A 1.5 kg quadcopter stands on four of these, one under each arm. Volume: 20,000 a year.

Distances run outward from the craft's centre; heights are from the floor.
- The leg bolts up against a flat plate, 1.6 mm thick, whose underside is 141.4 mm high. The plate ends 60 mm out.
- Two M2.5 screws come from below, 55 mm out and 11 mm to either side, with 6 mm washers.
- The plate has a window 10 x 10 mm, corners of 2 mm radius, centred 51 mm out, which may be used to locate the leg.
- The foot must touch the floor at least 130 mm out, for stability.
- Keep clear of the payload: nothing within 85 mm of the centre below a height of 105 mm.
- Normal landing: 18 N upward on the foot.
- Drop of 0.1 m: each leg absorbs 0.42 J without breaking.
- Moulds may have one slide.

The drop decides the material. A stiff leg would turn the fall's 0.37 J into a high force, so I use unfilled PA6 in a long arc that gives about 14 mm and peaks near 60 N. The craft's weight adds the other 0.05 J as the leg gives.

The foot stands 145.5 mm out, and the leg levers about the plate's edge only 5 mm outside the screws. That pulls about 500 N on each screw in the drop. The flange is therefore 4 mm thick, with a gusset on each side of each screw, 2.2 mm thick at the leg and 1.9 mm at the tip. Stress at the root is estimated at 44 MPa against 45 for the nylon, so a drop test must confirm it.

The leg is moulded on its side. That lets pockets on both faces leave a 2.2 mm web with ribs, except in one open bay at the root. The width tapers from 14 mm at the top to 9.5 mm just above a 13 mm wide foot. The one slide forms the flange's face and its two holes. A low rim on top enters the outer end of the window with 0.2 mm of play and sets the leg's direction before the screws go in.

CAD program (CadQuery, mm):

```python
"""Leg."""

import math
import cadquery as cq

DIAGONAL = 450
R_MOTOR = DIAGONAL / 2
PLATE = 1.6
Z_DECK = 143  # upper face of the lower plate
LEG_H = Z_DECK - PLATE
DRAFT = 1
POST_SCREW = (55, 11)  # along and across the arm
FRAME_HOLE = 2.7
PILOT_H = 1.2
PILOT_WALL = 1.4
PILOT_PLAY = 0.2
LEG_OUTER = [(64.5, LEG_H + 1), (103, 122), (112.5, 112.5), (148, 1)]  # straight to the knee, then arcs
FLANGE_L, FLANGE_W, FLANGE_T = 11, 30, 4
HEEL_X = POST_SCREW[0] - FLANGE_L / 2
LEG_INNER, LEG_RAKE = [(141, 1), (119, 80), (97, 107.5), (59, 128), (HEEL_X, 133)], 98  # arcs, from the foot up
LEG_WIDE, LEG_NARROW = 14, 9.5
LEG_WALL, LEG_ROOT_WALL, LEG_ROOF = 2.2, 3.2, 4.2  # the walls round the open bay at the root have no web to help them
LEG_RIBS = [(139, 41, 12), (126, 75, 27), (103, 112, 46), (81, 126, 62)]  # x, y, slope
SOLE_X, SOLE_L, SOLE_W, SOLE_T = 145.5, 12, 13, 2.5
GUSSET_T, GUSSET_DEPTH = 2.3, 8.3  # a gusset on each side of each screw, which pulls 520 N after a drop of 0.1 m
ARM_WINDOW = (51, 10, 10)


def eased(wire, r):
    """The outline with all its outside corners rounded."""
    return wire.offset2D(-r, "intersection")[0].offset2D(r)[0]


def drafted(wire, z0, z1, angle=DRAFT):
    """A prism of the outline that has its size at z0 and narrows toward z1."""
    base = wire.moved(cq.Location(cq.Vector(0, 0, z0)))
    return cq.Workplane(obj=cq.Solid.extrudeLinear(base, [], cq.Vector(0, 0, z1 - z0), angle))


def leg_ear():
    """Half the flange: a channel whose floor takes the washer and whose sides are the gussets."""
    root, tip, floor = LEG_WIDE / 2 - 0.5, FLANGE_W / 2, LEG_H - FLANGE_T
    half = FLANGE_L / 2 - GUSSET_T
    profile = (
        cq.Workplane("YZ")
        .polyline([(LEG_H + 1, root), (LEG_H + 1, tip), (floor - 1, tip), (LEG_H - GUSSET_DEPTH, root + 2), (LEG_H - GUSSET_DEPTH, root)])
        .close()
        .extrude(R_MOTOR)
    )
    channel = (
        cq.Workplane("XZ", origin=(POST_SCREW[0], floor, 0))
        .polyline([(-half, root), (half, root), (half + 0.15, tip + 1), (-half - 0.15, tip + 1)])
        .close()
        .extrude(GUSSET_DEPTH)
    )
    return (
        cq.Workplane(origin=(POST_SCREW[0], LEG_H, 0))
        .rect(FLANGE_L, 2 * GUSSET_DEPTH + 2)
        .extrude(tip, taper=DRAFT)
        .intersect(profile)
        .cut(channel)
    )


def leg_side():
    """The outline of the leg, seen from the side."""
    edges = [cq.Edge.makeLine(cq.Vector(*LEG_OUTER[0]), cq.Vector(*LEG_OUTER[1]))]
    for start, end in zip(LEG_OUTER[1:], LEG_OUTER[2:]):
        edges.append(cq.Edge.makeTangentArc(cq.Vector(*start), edges[-1].tangentAt(1), cq.Vector(*end)))
    edges.append(cq.Edge.makeLine(cq.Vector(*LEG_OUTER[-1]), cq.Vector(*LEG_INNER[0])))
    way = cq.Vector(math.cos(math.radians(LEG_RAKE)), math.sin(math.radians(LEG_RAKE)))
    for start, end in zip(LEG_INNER, LEG_INNER[1:]):
        edges.append(cq.Edge.makeTangentArc(cq.Vector(*start), way, cq.Vector(*end)))
        way = edges[-1].tangentAt(1)
    heel = cq.Vector(HEEL_X, LEG_OUTER[0][1])
    edges.append(cq.Edge.makeLine(cq.Vector(*LEG_INNER[-1]), heel))
    edges.append(cq.Edge.makeLine(heel, cq.Vector(*LEG_OUTER[0])))
    return cq.Wire.assembleEdges(edges)


def leg_pilot():
    """Enters the outer end of the lower plate's window."""
    start = HEEL_X + 1
    outer = ARM_WINDOW[1] / 2 - PILOT_PLAY
    inner = outer - PILOT_WALL
    r_outer, r_inner = 2, 0.6
    return (
        cq.Workplane(cq.Plane(origin=(0, LEG_H, 0), xDir=(1, 0, 0), normal=(0, 1, 0)))
        .moveTo(start, -outer)
        .lineTo(ARM_WINDOW[0] + outer - r_outer, -outer)
        .tangentArcPoint((r_outer, r_outer))
        .lineTo(ARM_WINDOW[0] + outer, outer - r_outer)
        .tangentArcPoint((-r_outer, r_outer))
        .lineTo(start, outer)
        .lineTo(start, inner)
        .lineTo(ARM_WINDOW[0] + inner - r_inner, inner)
        .tangentArcPoint((r_inner, -r_inner))
        .lineTo(ARM_WINDOW[0] + inner, -inner + r_inner)
        .tangentArcPoint((-r_inner, -r_inner))
        .lineTo(start, -inner)
        .close()
        .extrude(PILOT_H, taper=12)
    )


def make_leg():
    """Built lying on its side, as it is moulded: x out from the centre, y up from the floor, z across."""
    side = leg_side()

    bays = (
        cq.Sketch()
        .face(side.offset2D(-LEG_WALL)[0])
        .push([(SOLE_X, 0)])
        .rect(2 * SOLE_L, 2 * (SOLE_T + 1.5), mode="s")
    )
    for x, y, slope in LEG_RIBS:
        bays = bays.reset().push([(x, y)]).rect(26, LEG_WALL, angle=slope, mode="s")
    *webbed, root = [f.outerWire() for f in sorted(bays.reset(), key=lambda f: f.Center().y)]

    eyes = (
        cq.Sketch()
        .face(root.offset2D(LEG_WALL - LEG_ROOT_WALL, "intersection")[0])
        .push([(POST_SCREW[0], LEG_H)])
        .rect(R_MOTOR, 2 * LEG_ROOF, mode="s")
        .reset()
        .push([(HEEL_X + FLANGE_L - GUSSET_T / 2, LEG_H)])  # the outer gussets meet in a rib
        .rect(GUSSET_T, LEG_H, mode="s")
        .reset()
    )
    heel, eye = [f.outerWire() for f in sorted(eyes, key=lambda f: f.Center().x)]
    pockets = [eased(w, 0.6) for w in (*webbed, heel)] + [eased(eye, 1.5)]

    width = (
        cq.Workplane("YZ")
        .polyline([(0, 0), (LEG_H + 2, 0), (LEG_H + 2, LEG_WIDE / 2), (0, LEG_NARROW / 2)])
        .close()
        .extrude(R_MOTOR)
    )
    leg = drafted(side, 0, LEG_WIDE / 2 + 0.5).intersect(width)
    for pocket in pockets:  # ribbed on both sides of a web; the uppermost bay is open
        floor = -0.5 if pocket is pockets[-1] else LEG_WALL / 2
        leg = leg.cut(drafted(pocket, LEG_WIDE / 2 + 0.2, floor))

    sole = (
        cq.Workplane(origin=(SOLE_X, SOLE_T / 2, 0))
        .placeSketch(cq.Sketch().rect(SOLE_L, SOLE_T).vertices().fillet(0.6))
        .extrude(SOLE_W / 2, taper=DRAFT)
    )
    above = cq.Workplane("XZ", origin=(0, LEG_H, 0)).rect(2 * R_MOTOR, 2 * FLANGE_W).extrude(-5)
    screw = (
        cq.Workplane("XZ", origin=(POST_SCREW[0], LEG_H, POST_SCREW[1]))
        .circle(FRAME_HOLE / 2)
        .extrude(FLANGE_T + 0.5, both=True)
    )
    return (
        leg.union(sole)
        .union(leg_ear())
        .cut(above)
        .cut(screw)
        .mirror("XY", union=True)
        .union(leg_pilot())
    )


result = make_leg()
```
